Behind a robot's foot we need the body of a box in which the cabinet's cables plug in. Separate plates will close its two ends, and a lid on a gasket its top.

Origin: centre of the mounting plane on the robot's base; x along the box, y toward the base, z up. The base has four M6 threads at x ±90, z ±15. The floor is 53 below. On the far side sit two panel connectors at z = 0. One is at x = −55: cut-out 112 × 36, M4 on 130 × 32, flange 140 long. The other is at x = 75: cut-out 66 × 36, M4 on 83 × 32, flange 93 long. They reach 10 inside, and their wires need about 55 more before a screen clamp.

Inside go two such clamps (M4, 46 apart) and an earth bar (M4, 64 apart). Cell holders reach 52 in from one end. Plugging in pushes with 200 N. Coolant drips on it. Sixty a year.

Hands must get in from above while coolant stays out, so I fold a channel with the floor down and two inward lips for the lid. It is S235 sheet, laser-cut and bent, with the end plates welded on tight and the whole painted, except for the threads and the floor under the earth bar and the two clamps. These are masked, as paint there could keep the box and the cables' screens from earth.

The sheet is 4 mm. That gives an M4 thread nearly six turns, so clamps, connectors and lid need no nuts. If only the 41 mm of wall between the two cut-outs carried the 200 N push, it would see about 36 MPa.

The channel is 200 mm wide. The clamps' centres lie 80 mm inside the connector wall, which leaves their wires room to straighten. It is 312 mm long: the two connectors side by side take 247 mm, and the rest serves the ends. It is 86 mm high and stands 10 mm off the floor.

The lips are 28 mm wide, enough for a gasket and eight M4 threads, and leave an opening of 144 mm. Four 7 mm holes match the base.

CAD program (build123d, mm):

```python
"""Connector tray. The brief's origin, the centre of the mounting plane, lies here at x = 0, y = -190, z = 53; the axes point the same way."""

import math
from collections import namedtuple
from build123d import *

DRAFT = math.tan(math.radians(1.5))
PITCH = {3: 0.5, 4: 0.7, 5: 0.8, 6: 1, 8: 1.25, 10: 1.5, 12: 1.75, 16: 2}
CLEAR = {3: 3.4, 4: 4.5, 5: 5.5, 6: 6.6, 8: 9, 10: 11, 12: 13.5}  # ISO 273, medium
LEAD = 0.5  # lead-in of bores and spigots
Pin = namedtuple("Pin", "d long")
MAIN_DOWEL = Pin(8, 20)
Cycloid = namedtuple("Cycloid", "size case circle screw out_screw")
LARGE = Cycloid(1, 210, 190, 10, 12)
CYCLOID_LONG = 90
CARRIER = 175
CARRIER_CIRCLE = 140
CARRIER_DOWEL = 50
JOINT_WALL = 22
FOOT_THICK = 25
FOOT_BOLTS = 335
FOOT_PINS = 260
PLINTH = 304
NECK = 296
NECK_HIGH = 200
BASE_WALL = 12
DECK = 26
J1_STOP_OUT = 138
J1_STOP_THICK = 25
J1_STOP_LEVEL = 130
STOP_DOWEL = Pin(16, 50)
SKIRT_LOW = 228
POCKET_FLOOR = 268
J1_CASE = POCKET_FLOOR - JOINT_WALL
J1_OUTPUT = J1_CASE - CYCLOID_LONG
WAYS = {"+X": ((1, 0, 0), (0, 1, 0)), "-X": ((-1, 0, 0), (0, -1, 0)), "+Y": ((0, 1, 0), (-1, 0, 0)),
        "-Y": ((0, -1, 0), (1, 0, 0)), "+Z": ((0, 0, 1), (1, 0, 0)), "-Z": ((0, 0, -1), (1, 0, 0))}
CENTRE = [(0, 0)]
Holes = namedtuple("Holes", "name face spots d depth kind sink", defaults=("through", None))


def facing(way, x=0, y=0, z=0):
    """The plane through x, y, z that looks that way."""
    return Plane((x, y, z), x_dir=WAYS[way][1], z_dir=WAYS[way][0])


def polar(radius, angle):
    return radius * math.cos(math.radians(angle)), radius * math.sin(math.radians(angle))


def on_circle(d, count, start=0):
    return [polar(d / 2, start + 360 * k / count) for k in range(count)]


def corners(wide, high, x=0, y=0):
    return [(x + i * wide / 2, y + j * high / 2) for i, j in ((1, 1), (-1, 1), (-1, -1), (1, -1))]


def about(face, radius, angle, turn=0):
    """The plane on this face at that radius and angle. Its x points outward, or is turned on from there."""
    return Plane(face.location * Rot(0, 0, angle) * Pos(radius, 0) * Rot(0, 0, turn))


def drill(*patterns):
    """Cuts these holes into the part that is being built."""
    tools = []
    for h in patterns:
        r = h.d / 2
        mouth = [(r + LEAD, 0), (r, -LEAD)] if h.kind == "seat" else [(r, 0)]
        if h.sink:
            mouth = [(h.sink[0] / 2, 0), (h.sink[0] / 2, -h.sink[1]), (r, -h.sink[1])]
        floor = [(r, -h.depth), (0, -h.depth - (0.6 * r if h.kind == "drilled" else 0))]
        if h.kind == "tapped":
            core, deep = r - PITCH[h.d] / 2, h.depth + 2 * PITCH[h.d]
            floor = [(r, -h.depth), (core, -h.depth), (core, -deep), (0, -deep)]
        hole = spun([(0, 0), *mouth, *floor])
        tools += [h.face.location * Pos(x, y) * hole for x, y in h.spots]
    add(tools, mode=Mode.SUBTRACT)


def dowel_hole(name, face, spot, dowel=MAIN_DOWEL):
    return Holes(name, face, [spot], dowel.d, dowel.long / 2 + 1, "reamed")


def outline(points):
    """A face through (u, v) or (u, v, corner radius)."""
    face = Face(Wire.make_polygon([p[:2] for p in points]))
    for u, v, radius in (p for p in points if len(p) > 2):
        face = face.fillet_2d(radius, [min(face.vertices(), key=lambda c: math.hypot(c.X - u, c.Y - v))])
    return face


def spun(profile, plane=Plane.XY):
    """A body of revolution about the plane's normal, through (radius, height) or (radius, height, corner radius)."""
    with BuildPart() as body:
        revolve(plane.location * (Plane.XZ * outline(profile)), Axis(plane.origin, plane.z_dir))
    return body.part


def carrier_spots(gear):
    """Three screws in each of the carrier's three posts."""
    return [polar(CARRIER_CIRCLE * gear.size / 2, post + side) for post in (90, 210, 330) for side in (-21, 0, 21)]


CONNECTOR_PAD = -190
CONNECTOR_MIDDLE = 53
CONNECTOR_BOSSES = 180
J1_STOP_SEAT = facing("-Y", y=13 - J1_STOP_OUT, z=J1_STOP_LEVEL)
STOP_SCREW_SPOTS, STOP_DOWEL_SPOTS = on_circle(48, 2) + on_circle(104, 2), on_circle(160, 2)
J1_ZERO = [(-126, 0)]
Saddle = namedtuple("Saddle", "eye high span screw")
LOOP_CONDUIT = 48
BASE_CLAMP, BASE_CLAMP_RISE = Saddle(LOOP_CONDUIT, 60, 68, 6), 27
BASE_CLAMP_SEAT = about(Plane((76 * DRAFT - PLINTH / 2, -70, 76), (DRAFT, 0, 1), (-1, 0, DRAFT)), 0, -BASE_CLAMP_RISE)
GREASE_FLAT = facing("-X", 7 - NECK / 2, 5, J1_OUTPUT - 8)
BASE_HOLES = {
    "anchors": Holes("floor bolts", facing("+Z", z=FOOT_THICK), corners(FOOT_BOLTS, FOOT_BOLTS), 18, FOOT_THICK, sink=(32, 2)),
    "pins": Holes("locating holes", facing("+Z", z=FOOT_THICK), corners(340, FOOT_PINS)[1:3], 12, FOOT_THICK, "reamed"),
    "jacks": Holes("levelling screws", facing("-Z"), corners(346, 180), 10, FOOT_THICK, "tapped through"),
    "deck": Holes("deck", facing("+Z", z=SKIRT_LOW), CENTRE, LARGE.case + 8, SKIRT_LOW - J1_OUTPUT - 4, "pocket"),
    "seat": Holes("J1 carrier seat", facing("+Z", z=J1_OUTPUT + 4), CENTRE, CARRIER, 4, "seat"),
    "sump": Holes("grease sump", facing("+Z", z=J1_OUTPUT), [(-16, 0)], 80, 12, "pocket"),
    "dowel": dowel_hole("J1 carrier dowel", facing("+Z", z=J1_OUTPUT), (0, CARRIER_DOWEL)),
    "stop": Holes("J1 stop screws", J1_STOP_SEAT, STOP_SCREW_SPOTS, 12, 24, "tapped"),
    "stop dowels": Holes("J1 stop dowels", J1_STOP_SEAT, STOP_DOWEL_SPOTS, STOP_DOWEL.d, STOP_DOWEL.long - J1_STOP_THICK + 1, "reamed"),
    "zero": Holes("J1 zero hole", facing("+Z", z=NECK_HIGH), J1_ZERO, 8, 12, "reamed"),
    "clamp": Holes("conduit clamp screws", BASE_CLAMP_SEAT, [(x * BASE_CLAMP.span / 2, 0) for x in (-1, 1)], 6, BASE_WALL + 1, "tapped through"),
    "carrier": Holes("J1 carrier screws", facing("-Z", z=J1_OUTPUT - DECK), [(x, -y) for x, y in carrier_spots(LARGE)],
                     CLEAR[12], DECK, sink=(28, 2)),
    "channel": Holes("grease channel", GREASE_FLAT, CENTRE, 6.8, 88),
    "grease": Holes("grease outlet", GREASE_FLAT, CENTRE, 8, 11, "tapped"),
    "box": Holes("connector box screws", facing("-Y", y=CONNECTOR_PAD, z=CONNECTOR_MIDDLE), corners(CONNECTOR_BOSSES, 30), 6, 13, "tapped")}
Sheet = namedtuple("Sheet", "plane path thick wide")
Window = namedtuple("Window", "face wide high radius")
TRAY = 4
Case = namedtuple("Case", "plane wide deep long rows")
TRAY_LIP = 26
CONNECTOR = Case(Plane((-156, CONNECTOR_PAD - 100, CONNECTOR_MIDDLE - 43), (0, -1, 0), (1, 0, 0)), 200, 86, 312, (-141, -47, 47, 141))


def tray_sheet(case):
    x, back, lip = (case.wide - TRAY) / 2, -TRAY / 2, TRAY / 2 - case.deep
    return Sheet(case.plane, [(TRAY_LIP - x, lip), (-x, lip), (-x, back), (x, back), (x, lip), (x - TRAY_LIP, lip)], TRAY, case.long)


def lip_threads(case):
    mouth = Plane(case.plane.from_local_coords((0, -case.deep, case.long / 2)), case.plane.x_dir, -case.plane.y_dir)
    return Holes("cover screws", mouth, [(side * (case.wide / 2 - 19), y) for side in (-1, 1) for y in case.rows], 4, TRAY, "tapped through")


CONNECTOR_LIPS = lip_threads(CONNECTOR)
Inlet = namedtuple("Inlet", "x screws window")
POWER_INLET, SIGNAL_INLET = Inlet(-55, 130, 112), Inlet(75, 83, 66)
INLETS = {inlet: facing("-Y", inlet.x, CONNECTOR_PAD - CONNECTOR.wide, CONNECTOR_MIDDLE) for inlet in (POWER_INLET, SIGNAL_INLET)}
INLET_THREADS = [Holes("inlet screws", face, corners(inlet.screws, 32), 4, TRAY, "tapped through") for inlet, face in INLETS.items()]
CONNECTOR_WINDOWS = [Window(face, inlet.window, 36, 3) for inlet, face in INLETS.items()]
POWER_CLAMP = Saddle(13, 39, 46, 4)
EARTH_BAR_SPOTS = [(0, -32), (0, 32)]
CONNECTOR_FLOOR = CONNECTOR.plane.origin.Z + TRAY
SCREEN_THREADS = [Holes("screen clamp screws", facing("+Z", inlet.x, CONNECTOR_PAD - 116, CONNECTOR_FLOOR), [(x * POWER_CLAMP.span / 2, 0) for x in (-1, 1)],
                        4, TRAY, "tapped through") for inlet in INLETS]
EARTH_BAR_THREADS = Holes("earth bar screws", facing("+Z", 20, CONNECTOR_PAD - 130, CONNECTOR_FLOOR), EARTH_BAR_SPOTS, 4, TRAY, "tapped through")
CONNECTOR_FIXING = Holes("fixing screws", BASE_HOLES["box"].face.offset(TRAY), BASE_HOLES["box"].spots, 7, TRAY)
CONNECTOR_HOLES = [CONNECTOR_LIPS, CONNECTOR_FIXING, EARTH_BAR_THREADS, *INLET_THREADS, *SCREEN_THREADS]
sheet = tray_sheet(CONNECTOR)
holes = CONNECTOR_HOLES
windows = CONNECTOR_WINDOWS

points, t = [Vector(p) for p in sheet.path], sheet.thick
ways = [(b - a).normalized() for a, b in zip(points, points[1:])]
sides = []
for side in (1, -1):
    edge = []
    for p, come, go in zip(points, [ways[0], *ways], [*ways, ways[-1]]):
        turn = come.cross(go).Z
        q = p + Vector(0, 0, 1).cross(come + go if turn else go) * side * t / 2
        edge.append((q.X, q.Y, t if turn * side > 0 else 2 * t) if turn else (q.X, q.Y))
    sides += edge[::side]
with BuildPart() as part:
    extrude(sheet.plane * outline(sides), sheet.wide, dir=sheet.plane.z_dir)
    for w in windows:
        with BuildSketch(w.face):
            RectangleRounded(w.wide, w.high, w.radius)
        extrude(amount=-t, mode=Mode.SUBTRACT)
    drill(*holes)

result = part.part
```
